One radio antenna hangs under the drone's tail boom, and I'd like you to design what holds it.

The boom is a carbon tube of 22 mm diameter; it must not be drilled here. Take a point on its axis as datum. The antenna's top face belongs 9 mm forward, 24 mm left and 37 mm below that point, with the antenna hanging straight down. It is 94 mm long, 22 mm across at the top and weighs 29 g.

Its threaded stud, 6.35 mm in diameter, points up and is 12 mm long. A nut 2 mm thick holds it, and the cable's plug then needs 6 mm of free thread above that. The plug is screwed on from above.

The holder is slid onto the boom from its rear end before the tail is fitted, and its angle is set by eye. At 30 m/s the antenna drags with about 1 N. Grass can brush it on landing. 25 a year.

The carbon tube may not be drilled, so the holder grips it. A collar 12 mm long with a 1.5 mm slit is pulled together by one M3 screw through two ears on top. Loosened, it slides and turns freely while the angle is set. A small chamfer at its front end helps it onto the tube.

From the collar an 8 mm thick strut runs down and out to a shelf below the boom on its left. With about 1 N of drag and 29 g to carry, that is ample in printed PA12. Collar, strut and shelf are one piece, and nylon doesn't shield the antenna as a metal bracket could.

The stud fixes the shelf's thickness: 12 mm less 2 for the nut and 6 for the plug leaves 4 mm. The hole is 6.5 mm for the 6.35 mm thread. Round it the seat is 16 mm wide, enough for the nut, and the space above stays open for the plug.

The model, in build123d:

```python
"""Long antenna holder."""

import math
from build123d import *

CLEAR = {2: 2.2, 3: 3.4, 4: 4.5}  # clearance holes
LEAD_IN = 0.5
TAIL_Z = 147
TAIL_BOOM_D = 22
SLIT = 1.5
ANTENNAS = ((-640, -631, 24, 110), (-838, -827, -27, 129))
HOLDER_LONG = 12
HOLDER_T = 4
SEAT_D = 16
STRUT_T = 8
HERE, ADD, CUT = Location(), Mode.ADD, Mode.SUBTRACT
X = Vector(1, 0, 0)
Y = Vector(0, 1, 0)


def aim(point, way, x_dir=None):
    """A place at a point, with its z along a way. A screw's place is under its head, z toward the driver."""
    return Location(Plane(origin=point, z_dir=way, x_dir=x_dir))


ALONG_X = aim((0, 0, 0), X)


def both(half):
    return -half, half


def block(x, y, z, *places, mode=ADD):
    """A box between two values on each axis, at each place."""
    middle = Pos(sum(x) / 2, sum(y) / 2, sum(z) / 2)
    with Locations(*[place * middle for place in places or [HERE]]):
        Box(*(abs(b - a) for a, b in (x, y, z)), mode=mode)


def barrel(d, z, *places, mode=ADD):
    with Locations(*[place * Pos(0, 0, sum(z) / 2) for place in places or [HERE]]):
        Cylinder(d / 2, abs(z[1] - z[0]), mode=mode)


def bore(d, z, *places):
    barrel(d, z, *places, mode=CUT)


def lead_in(d, *mouths):
    """Chamfers the mouths of bores; z points out of each."""
    with Locations(*[mouth * Pos(0, 0, 0.1 - LEAD_IN / 2) for mouth in mouths]):
        Cone(d / 2 - 0.2, d / 2 + LEAD_IN + 0.2, LEAD_IN + 0.4, mode=CUT)


EAR_HALF, EAR_Z = 5.5, 18  # the ears of a slit collar, for an M3 x 16 screw


def collar_screw(place):
    """place: on the tube's axis, x along it, z toward the slit."""
    return place * aim((0, -EAR_HALF, EAR_Z), -Y, X)


def slit_collar(place, long):
    barrel(TAIL_BOOM_D + 5, both(long / 2), place * ALONG_X)
    block(both(long / 2), both(EAR_HALF), (0, EAR_Z + 4.5), place)
    block(both(long / 2 + 0.5), both(SLIT / 2), (0, EAR_Z + 5), place, mode=CUT)
    bore(CLEAR[3], (-2 * EAR_HALF, 0), collar_screw(place))


def holder(ring_x, x, y, z):
    """A collar on the tail boom, with a strut and a shelf for an antenna's 1/4 inch stud."""
    drop, side = z - TAIL_Z, math.copysign(1, y)
    top = Pos(x - ring_x, y, drop)
    with BuildPart() as piece:
        with BuildSketch(Plane.YZ.offset(-HOLDER_LONG / 2)) as strut:
            Polygon((-side * 2, -9), (side * 12, 0), (y - side * 6, drop + HOLDER_T + 3), (y + side * 4, drop + HOLDER_T),
                    (y + side * 4, drop), (y - side * 15, drop), align=None)
        extrude(strut.sketch, amount=STRUT_T, dir=X)
        block((-HOLDER_LONG / 2 - top.position.X, 0), both(SEAT_D / 2), (0, HOLDER_T), top)
        barrel(SEAT_D, (0, HOLDER_T), top)
        bore(6.5, (0, HOLDER_T), top)
        slit_collar(HERE, HOLDER_LONG)
        bore(TAIL_BOOM_D, both(20), ALONG_X)
        lead_in(TAIL_BOOM_D, aim((HOLDER_LONG / 2, 0, 0), X))
    return piece.part


result = holder(*ANTENNAS[0])
```
